The foot of a welding robot, 412 mm square, is bolted and pinned to this part, which closes a welded riser; below it lies a level frame of 90 mm square steel tubes, 470 mm over the outside. Measured from the middle, the foot brings four M16 bolts on a 348 mm square, which reach 19 mm below it into room left for their ends, and two 12 mm dowels at (-180, -125) and (180, 125), which stand 10 mm deep. Runs into the robot's stops tip the foot with about 4.6 kN m or twist it with about 5.3 kN m, the seat must be flat after welding, and 600 are needed a year.

Tipping pulls each bolt of a pair with 4.6 / (2 x 0.348) = 6.6 kN. In a plate 16 mm thick that is about 8 MPa on the thread's cylinder. Twisting, if friction is ignored, loads each dowel with 5.3 / 0.438 = 12.1 kN, or 101 MPa on 12 x 10 mm of plate. S235 bears both and welds well.

The plate is 484 mm square, 7 mm past the frame on each side, which leaves a ledge for the weld. It is laser-cut 2 mm too thick. Welding pulls it out of flat, so it is faced, threaded and reamed only afterwards.

The M16 threads go right through; the dowel holes are blind, 11 mm deep. Four 8 mm holes with 16 mm sinks, on a 230 mm square, hold the plate while its edges are chamfered by 0.5.

The model, in CadQuery:

```python
"""Riser top."""

import math
import cadquery as cq

DRILL_POINT = 140
JIG_DRILL_POINT = 118
EDGE_BREAK = 0.5  # on cut edges that a hand meets

RISER_PLATE = 484
TOP_T = 16
FOOT_PIN, FOOT_PINS_AT, TOP_STOCK = (12, 20), [(-180, -125), (180, 125)], 2  # pin diameter, length
ANCHORS = 348


def drill(d, depth, point=DRILL_POINT):
    """A drilled hole with its mouth at the origin; depth is that of the full diameter."""
    tip = depth + d / 2 / math.tan(math.radians(point / 2))
    return (
        cq.Workplane("XZ")
        .polyline([(0, 1), (d / 2, 1), (d / 2, -depth), (0, -tip)])
        .close()
        .revolve(360, (0, 0, 0), (0, 1, 0))
        .val()
    )


top = cq.Workplane("XY", origin=(0, 0, TOP_T))
stock_top = cq.Workplane("XY", origin=(0, 0, TOP_T + TOP_STOCK))

# Dowel pin; it stands half in each piece.
foot_pin_hole = drill(FOOT_PIN[0], FOOT_PIN[1] / 2 + 1)
clamping_sink = drill(16, 8, JIG_DRILL_POINT)

part = (
    cq.Workplane("XY")
    .rect(RISER_PLATE, RISER_PLATE)
    .extrude(TOP_T)
    .edges("|Z")
    .fillet(3)
    .faces("|Z")
    .edges()
    .chamfer(EDGE_BREAK)
)

# anchor threads
part = part.copyWorkplane(top).rarray(ANCHORS, ANCHORS, 2, 2).hole(16)

# foot pins
part = (
    part.copyWorkplane(top)
    .pushPoints(FOOT_PINS_AT)
    .cutEach(lambda loc: foot_pin_hole.moved(loc), True)
)

# sinks for the clamping screws
part = (
    part.copyWorkplane(stock_top)
    .rarray(230, 230, 2, 2)
    .cutEach(lambda loc: clamping_sink.moved(loc), True)
)

# clamping holes
part = part.copyWorkplane(stock_top).rarray(230, 230, 2, 2).hole(8)

result = part
```
